We need the removable far half of a robot's shoulder fork. It holds the idle bearing of the level second axis and lets the arm be fitted from the side.

Measure from where that axis (y) crosses the vertical first axis (z); x runs back. The turret offers a flat face at y 61 and a floor at z −170, with four M8 threads at x ±50 and ±78 and two 8 mm dowels standing 12 proud at x ±64, all at z −150. The bearing, 136 outside and 8 wide, lies at y 62 to 70; its outer ring is set in retaining compound, which cures once the cheek is bolted tight. The arm's root ends at y 60. A motor on a 108 mm adapter must come out through the middle, and a 15 mm cable bundle rises from below.

A cover seats at y 97 above a ledge at z −116, on five M4 at (x, z) (0, 74), (±74, 0), (±67, −99). Under it, an M4 earth screw goes in from outside at (−52, −86), on a bare face at y 76. When the first axis hits its stop, the bearing pushes up to 5.8 kN along x. Indoors; 600 a year.

Fitted and removed as one piece, the cheek must bring its bearing back into line each time. The joint face and the bearing seat are therefore machined in one set-up, on an A356 sand casting. Its cover rim rests on blocks, as the curved foot stands 22 mm farther out.

One dowel fits a reamed hole and locates. The other fits a slot about 8 by 10 mm that points at the first, so it only stops rotation and the scatter of their distance does no harm. The 5.8 kN acts 150 mm above them: 870 N m over 128 mm is 6.8 kN across each, and 8.9 kN on the locating one with the direct push. That is about 100 MPa in the aluminium, before the screws' friction helps.

The feet are 20 mm thick under the M8 heads. The underside stays 0.3 mm off the turret's floor, so the joint face alone seats. The hole behind the bearing is 131 mm and passes the motor's adapter. A cored passage 76 mm wide leads the cables up behind the cover's rim.

CAD program (CadQuery, mm):

```python
"""Shoulder support."""

import math
import cadquery as cq

SHOULDER_Z = 445
DRAFT = 1  # degrees, counted from y = 0; this casting parts at its joint face
BLEND = 3  # radius in the inside corners of castings
STOCK = 2  # left on cast faces that are machined
LEAD = 0.5  # lead-in chamfer
PLAY = 0.04  # half of it is the dowel's room across the slot
WIDE_PLAY = 0.1  # goes onto the bearing seat, as room for the retaining compound
PITCH = {3: 0.5, 4: 0.7, 5: 0.8, 6: 1, 8: 1.25, 10: 1}
CLEAR = {3: 3.4, 4: 4.5, 5: 5.5, 6: 6.6, 8: 9}
HEAD_D = {3: 5.5, 4: 7, 5: 8.5, 6: 10, 8: 13}
BASE_H = 260
TURRET_EARTH = (-52, 76, -86)
EARTH_BOSS = 7
SKIRT_R = 121
SKIRT_Z = BASE_H + 1 - SHOULDER_Z
CROWN_Z, BRIM_Z, SILL_Z = -123, -131, -116  # middle and edge of the deck; ledge under the covers
SPLIT_Z = -170
CEILING_Z = -137
CHEEK_IN, CHEEK_OUT, CHEEK_R = 61, 97, 83
CHEEK = [(0, 0, CHEEK_R), (-100, -117, -24), (-98, -147, 6), (98, -147, 6), (100, -117, -24)]
CHEEK_SCREWS = [(0, 74), (-74, 0), (74, 0), (-67, -99), (67, -99)]
PASSAGE_W, SUPPORT_FLOOR, SUPPORT_SEAT = 70, 73, 81
SUPPORT_SCREWS = [(x, -150) for x in (-78, -50, 50, 78)]
SUPPORT_DOWELS, SUPPORT_DOWEL = [(x, -150) for x in (-64, 64)], (8, 24)
SUPPORT_DOWEL_DEPTH, SUPPORT_SLOT = 13, 1  # one dowel locates the far cheek; the other only clocks it, in a slot with this much room each way
J2_BEARING = (120, 136, 8)


def side(y):
    """The plane across the arm at y; sketches on it read (x, z) and extrude towards -y."""
    return cq.Workplane("XZ", origin=(0, y, 0))


def drafted_by(depth):
    return abs(depth) * math.tan(math.radians(DRAFT))


def oblong(x0, y0, x1, y1, r):
    return [(x0 + r, y0 + r, r), (x1 - r, y0 + r, r), (x1 - r, y1 - r, r), (x0 + r, y1 - r, r)]


def outline(plane, circles, inset=0.0):
    """A line drawn taut, anticlockwise, round circles (x, y, radius), less inset all round."""
    normals = []
    for (x0, y0, r0), (x1, y1, r1) in zip(circles, circles[1:] + circles[:1]):
        heading = math.atan2(y1 - y0, x1 - x0) + math.asin((r0 - r1) / math.hypot(x1 - x0, y1 - y0))
        normals.append(heading - math.pi / 2)
    arcs = []
    for k, (x, y, r) in enumerate(circles):
        hand = math.copysign(1, r)
        sweep = hand * ((hand * (normals[k] - normals[k - 1])) % math.tau)
        rays = [cq.Vector(math.cos(a), math.sin(a)) for a in (normals[k - 1] + sweep * t for t in (0, 0.5, 1))]
        radius = max(r - inset, 1) if r > 0 else r - inset
        centre = cq.Vector(x, y) - rays[1] * ((radius - r + inset) / math.cos(sweep / 2) if radius > r - inset else 0)
        arcs.append([(centre + ray * radius).toTuple()[:2] for ray in rays])
    start, middle, end = arcs[0]
    sketch = plane.moveTo(*start).threePointArc(middle, end)
    for start, middle, end in arcs[1:]:
        sketch = sketch.lineTo(*start).threePointArc(middle, end)
    return sketch.close()


def across(circles, y0, y1, inset=0.0):
    return outline(side(y1), circles, inset).extrude(y1 - y0)


def tapered(circles, *levels):
    """A side outline carried through levels (y, inset)."""
    wires = [outline(side(y), circles, inset).val() for y, inset in levels]
    return cq.Workplane(obj=cq.Solid.makeLoft(wires, True))


def drafted(circles, y0, y1):
    """A side outline carried from y0 to y1, with draft from y = 0."""
    return tapered(circles, (y1, drafted_by(y1)), (y0, drafted_by(y0)))


def is_crease(solid, edge):
    """Whether the edge is a sharp inside corner of the solid."""
    middle = edge.positionAt(0.5)
    normals = [f.normalAt(middle) for f in solid.Faces() if any(edge.isSame(e) for e in f.Edges())]
    if len(normals) < 2:
        return False
    first, second = normals
    return first.dot(second) < 0.9 and solid.isInside(middle + (first - second).normalized() * 0.05)


def turned(section):
    """Corners (diameter, y) turned about the y axis."""
    return (
        cq.Workplane("XY")
        .polyline([(d / 2, y) for d, y in section])
        .close()
        .revolve(360, (0, 0, 0), (0, 1, 0))
    )


def drill_point(d, y):
    """Where the tip of a drill ends that is full at y."""
    return y - d / 2 * math.tan(math.radians(20))


def tapped(size, depth, mouth):
    """A tapped hole that begins at y = 0 and runs towards -y."""
    drill = round(size - PITCH[size] + 0.01, 1)
    drill_depth = depth + 2 * PITCH[size]
    return turned(mouth + [(size, -depth), (drill, -depth), (drill, -drill_depth), (0, drill_point(drill, -drill_depth))])


SHOULDER_EDGE = [(0, 0, CHEEK_R - 2), (-70, SILL_Z + 4.5, 4), (70, SILL_Z + 4.5, 4)]


def outward(x, z):
    """The way from a screw to the nearest place on the cover's edge."""
    if z >= 0:
        return x / math.hypot(x, z), z / math.hypot(x, z)
    (_, _, r0), _, (x1, z1, r1) = SHOULDER_EDGE
    lean = math.asin((r0 - r1) / math.hypot(x1, z1)) - math.atan2(x1, -z1)
    return math.copysign(math.cos(lean), x), -math.sin(lean)


def lobe(x, z, radius):
    """The outline of a boss that runs from a screw out through the edge."""
    dx, dz = outward(x, z)
    return [(x, z, radius), (x + 20 * dx, z + 20 * dz, radius + 2)]


# skirt, with its deck and the rounded brim
slope = math.atan2(CROWN_Z - BRIM_Z, SKIRT_R - 30)
brim = 8 * math.tan((math.pi / 2 - slope) / 2)  # from the corner to the ends of its rounding
skirt = (
    cq.Workplane("XZ")
    .moveTo(0, SKIRT_Z - 6)
    .lineTo(SKIRT_R, SKIRT_Z - 6)
    .lineTo(SKIRT_R, BRIM_Z - brim)
    .tangentArcPoint((SKIRT_R - brim * math.cos(slope), BRIM_Z + brim * math.sin(slope)), relative=False)
    .lineTo(30, CROWN_Z)
    .lineTo(0, CROWN_Z)
    .close()
    .revolve(360, (0, 0, 0), (0, 1, 0))
)

# one arch, with the ledge under its cover and the blend into the deck
envelope = (
    cq.Workplane("XZ")
    .polyline([(0, -150), (SKIRT_R, -150), (SKIRT_R, SILL_Z + 1), (SKIRT_R + 18, 100), (0, 100)])
    .close()
    .revolve(360, (0, 0, 0), (0, 1, 0))
)
cover_zone = tapered(
    oblong(-150, SILL_Z + STOCK + 0.5, 150, 500, 2),
    (CHEEK_OUT + STOCK + 40, -drafted_by(40)),
    (CHEEK_OUT + STOCK, 0),
)
cheek = drafted(CHEEK, CHEEK_IN - 2 * STOCK - 12, SKIRT_R + 9).intersect(envelope).cut(cover_zone)

skin = skirt.union(cheek).intersect(
    drafted(oblong(-150, SPLIT_Z - STOCK - 2, 150, 150, 5), CHEEK_IN - STOCK, 130)
)
skin_solid = skin.solids().val()
skin = skin.edges().filter(lambda e: is_crease(skin_solid, e)).fillet(BLEND)

# what the cover closes: its outline less the rim and the screw bosses
opening = across(SHOULDER_EDGE, SUPPORT_FLOOR, 115, 6)
for x, z in CHEEK_SCREWS:
    opening = opening.cut(across(lobe(x, z, 6), SUPPORT_FLOOR, 115))

# a cast pocket with its corners rounded
pocket_edge = opening.faces("<Y").wires().val().offset2D(-BLEND)[0].offset2D(BLEND)[0]
pocket = (
    side(SUPPORT_FLOOR)
    .add(pocket_edge)
    .toPending()
    .extrude(SUPPORT_FLOOR - 115)
    .faces("<Y")
    .edges()
    .fillet(BLEND - 1)
)


def passage(top, y0, y1):
    return across(oblong(-PASSAGE_W / 2 - 3, SPLIT_Z - 20, PASSAGE_W / 2 + 3, top, 6), y0, y1)


room = (
    passage(CEILING_Z, 40, 80)
    .union(passage(SILL_Z - 7, 80, 130))
    .union(passage(SILL_Z + 15, SUPPORT_FLOOR - 5, CHEEK_OUT - 5))  # the harness rises behind the cover's rim
    .intersect(cq.Workplane("XY", origin=(0, 0, -200)).circle(SKIRT_R - 6).extrude(200))
    .union(pocket)
    .union(side(80).circle(J2_BEARING[1] / 2 - 5).extrude(40))
    .cut(
        side(TURRET_EARTH[1] + STOCK)
        .center(TURRET_EARTH[0], TURRET_EARTH[2])
        .circle(EARTH_BOSS)
        .extrude(TURRET_EARTH[1] + STOCK - CHEEK_IN)
    )
)

link = skin.cut(room)

# joint face
link = link.cut(outline(side(CHEEK_IN), oblong(-115, -180, 115, 90, 5)).extrude(5))

# bearing seat, with its lead-in
seat_d = J2_BEARING[1] + WIDE_PLAY
seat_y = CHEEK_IN + 1 + J2_BEARING[2]
link = link.cut(
    turned([(0, seat_y), (seat_d, seat_y), (seat_d, CHEEK_IN + LEAD), (seat_d + 2 * LEAD, CHEEK_IN), (0, CHEEK_IN)])
)

# bearing shoulder
link = link.cut(side(SUPPORT_FLOOR + 1).circle((J2_BEARING[1] - 5) / 2).extrude(5))

# underside
link = link.cut(
    outline(cq.Workplane("XY", origin=(0, 0, SPLIT_Z + 0.3)), oblong(-115, 55, 115, 126, 5)).extrude(-5)
)

# cover face
link = link.cut(
    outline(side(CHEEK_OUT), oblong(-100, SILL_Z, 100, 100, 11)).extrude(-(SKIRT_R - CHEEK_OUT + 1))
)

# holes for the screws
link = link.cut(
    side(SUPPORT_SEAT).pushPoints(SUPPORT_SCREWS).circle(CLEAR[8] / 2).extrude(SUPPORT_SEAT - CHEEK_IN + 1)
)

# dowel
dowel_d = SUPPORT_DOWEL[0]
drill_d = dowel_d - 0.2
dowel = turned([
    (0, 1),
    (dowel_d + 2 * LEAD, 1),
    (dowel_d + 2 * LEAD, 0),
    (dowel_d, -LEAD),
    (dowel_d, -SUPPORT_DOWEL_DEPTH),
    (drill_d, -SUPPORT_DOWEL_DEPTH),
    (drill_d, -SUPPORT_DOWEL_DEPTH - 1),
    (0, drill_point(drill_d, -SUPPORT_DOWEL_DEPTH - 1)),
]).rotate((0, 0, 0), (1, 0, 0), 180)
link = link.cut(dowel.translate((SUPPORT_DOWELS[0][0], CHEEK_IN, SUPPORT_DOWELS[0][1])))

# dowel slot
slot_w = dowel_d + PLAY / 2
link = link.cut(
    side(CHEEK_IN + SUPPORT_DOWEL_DEPTH)
    .center(*SUPPORT_DOWELS[1])
    .slot2D(2 * SUPPORT_SLOT + slot_w, slot_w)
    .extrude(SUPPORT_DOWEL_DEPTH)
)

# seats for the heads of the screws to the turret
link = link.cut(
    side(SUPPORT_SEAT).pushPoints(SUPPORT_SCREWS).circle(math.ceil(HEAD_D[8] + 0.5) / 2).extrude(-34)
)

# cover screws
cover_screw = tapped(4, 10, [(0, 1), (4, 1)])
for x, z in CHEEK_SCREWS:
    link = link.cut(cover_screw.translate((x, CHEEK_OUT, z)))

# earth screw; the face under the earth lug stays bare and is spot-faced
spot_d = 2 * EARTH_BOSS + 2
earth_screw = tapped(4, 7, [(0, STOCK + 1), (spot_d, STOCK + 1), (spot_d, 0), (4, 0)])
link = link.cut(earth_screw.translate(TURRET_EARTH))

result = link
```
